A drone's front arm turns 127° by hand between two stops, and this part must hold it at both ends against the motor's 0.032 N m and take up the slack there. Datum: the pivot axis and the roof of a recess in the arm's underside, 9.2 in radius and 1.7 deep, from which two opposite radial teeth point down, 0.7 mm high, 1 wide at the tip, with 45° flanks, from radius 5.05 to 7.3. The body's lug below has a sleeve 10.8 across, ending 1.9 below the datum, and a cup of radius 9.25 whose floor is 8.4 below. Blocks outside radius 7.1 leave a slot 57.5° wide, centred midway between the stops. A coil spring, 13.2 across outside, pushes up with 15 N. The rear lugs' slots are 45.5° wide, and this part must not go in there. It works greased, outdoors; 100,000 a year.

The part slides up and down under spring load while teeth rub across it, so I choose acetal, which is slippery and wears well, and mould it.

It is a ring of 11 mm bore, 13.8 across and 2.4 thick, so the spring bears squarely under it. A key 56° wide fills the lug's slot with 0.75° to spare on each side, and is too wide for a rear lug. The key reaches 2.4 mm below the ring, outside the spring, so it guides the ring and resists tilting.

The top has four notches, in opposite pairs 63.5° to each side of the key's middle: one pair for open, one for folded. Each is shifted 0.2 mm past the stop, so the tooth rests on one flank and the spring keeps pressing the arm home.

With 45° flanks, 15 N at a mean radius of 6.2 mm holds 0.09 N m before friction, nearly three times the motor's torque.

The part in build123d (millimetres):

```python
"""Front detent ring, about the pivot axis, with the key's middle toward +x. The recess's roof, the brief's datum, lies at z = 36.8 (RECESS_Z)."""

import math
from build123d import *

DRAFT = 1
CUT = Mode.SUBTRACT
FRONT_FOLD, REAR_FOLD = 127, 150
RING_R = (5.5, 6.9)
TRACK_R = (7.1, 9.05)
RING_T = 2.4
TOOTH_H = 0.7
TOOTH_TOP = 1
NOTCH_BIAS = 0.2
KEY_ARC = {FRONT_FOLD: 56, REAR_FOLD: 44}
RECESS_Z = 36.8


def slope(degrees):
    return math.tan(math.radians(degrees))


def polar(r, degrees):
    return r * math.cos(math.radians(degrees)), r * math.sin(math.radians(degrees))


def prism(sketch, z0, z1, mode=Mode.ADD, taper=DRAFT):
    """Extrudes a plan from z0 to z1; it narrows on the way by the taper."""
    start, solids = Plane((0, 0, z0), z_dir=(0, 0, z1 - z0)), []
    for face in sketch.faces():
        with BuildPart(mode=Mode.PRIVATE) as feature:
            extrude(Pos(0, 0, z0) * face, amount=abs(z1 - z0), dir=start.z_dir)
            if taper:
                draft([wall for wall in feature.faces() if abs(wall.normal_at().Z) < 0.5], start, taper)
        solids += feature.solids()
    add(solids, mode=mode)


def post(spots, d, z0, z1, mode=Mode.ADD, taper=DRAFT):
    """A round boss or hole at each spot, d across at z0, narrowing toward z1."""
    high = abs(z1 - z0)
    with Locations(*[Location((x, y, (z0 + z1) / 2), (0 if z1 > z0 else 180, 0, 0)) for x, y in spots]):
        if taper:
            Cone(d / 2, d / 2 - high * slope(taper), high, mode=mode)
        else:
            Cylinder(d / 2, high, mode=mode)


def polygon(points, inset=0, plane=Plane.XY):
    with BuildSketch(plane, mode=Mode.PRIVATE) as sketch:
        with BuildLine():
            Polyline(*points, close=True)
        make_face()
        if inset:
            offset(amount=-inset, kind=Kind.INTERSECTION)
    return sketch.sketch


def sectors(radii, spans, centre=(0, 0)):
    """Parts of a ring between two radii; each span runs between two angles."""
    spot = lambda r, a: Vector(centre) + Vector(polar(r, a))
    with BuildSketch(mode=Mode.PRIVATE) as sketch:
        for a, b in map(sorted, spans):
            with BuildLine():
                inner, outer = (ThreePointArc(spot(r, a), spot(r, (a + b) / 2), spot(r, b)) for r in radii)
                Line(inner @ 0, outer @ 0)
                Line(inner @ 1, outer @ 1)
            make_face()
    return sketch.sketch


def teeth(angles, radii, z, mode, aside=0):
    """Radial detent teeth, or their notches, that point down from z with 45 degree flanks; aside shifts them anticlockwise."""
    tip, foot = TOOTH_TOP / 2, TOOTH_TOP / 2 + TOOTH_H + 0.05
    flanks = polygon([(aside - foot, z + 0.05), (aside + foot, z + 0.05), (aside + tip, z - TOOTH_H), (aside - tip, z - TOOTH_H)], plane=Plane.YZ.offset(radii[0]))
    for angle in angles:
        extrude(Rot(0, 0, angle) * flanks, amount=radii[1] - radii[0], dir=(*polar(1, angle), 0), mode=mode)


RING_Z = RECESS_Z - NOTCH_BIAS - 0.03 - RING_T
fold = FRONT_FOLD

top, key = RING_Z + RING_T, [(-KEY_ARC[fold] / 2, KEY_ARC[fold] / 2)]
with BuildPart() as ring:
    post([(0, 0)], 2 * RING_R[1], RING_Z, top, taper=0)
    prism(sectors((RING_R[0], TRACK_R[1]), key), RING_Z, top, taper=0)
    prism(sectors(TRACK_R, key), RING_Z, RING_Z - 2.4, taper=0.6)
    post([(0, 0)], 2 * RING_R[0], RING_Z, top, CUT, 0)
    for side in (1, -1):
        teeth((side * fold / 2, side * fold / 2 + 180), (RING_R[0] - 0.5, TRACK_R[0]), top, CUT, side * NOTCH_BIAS)

result = ring.part
```
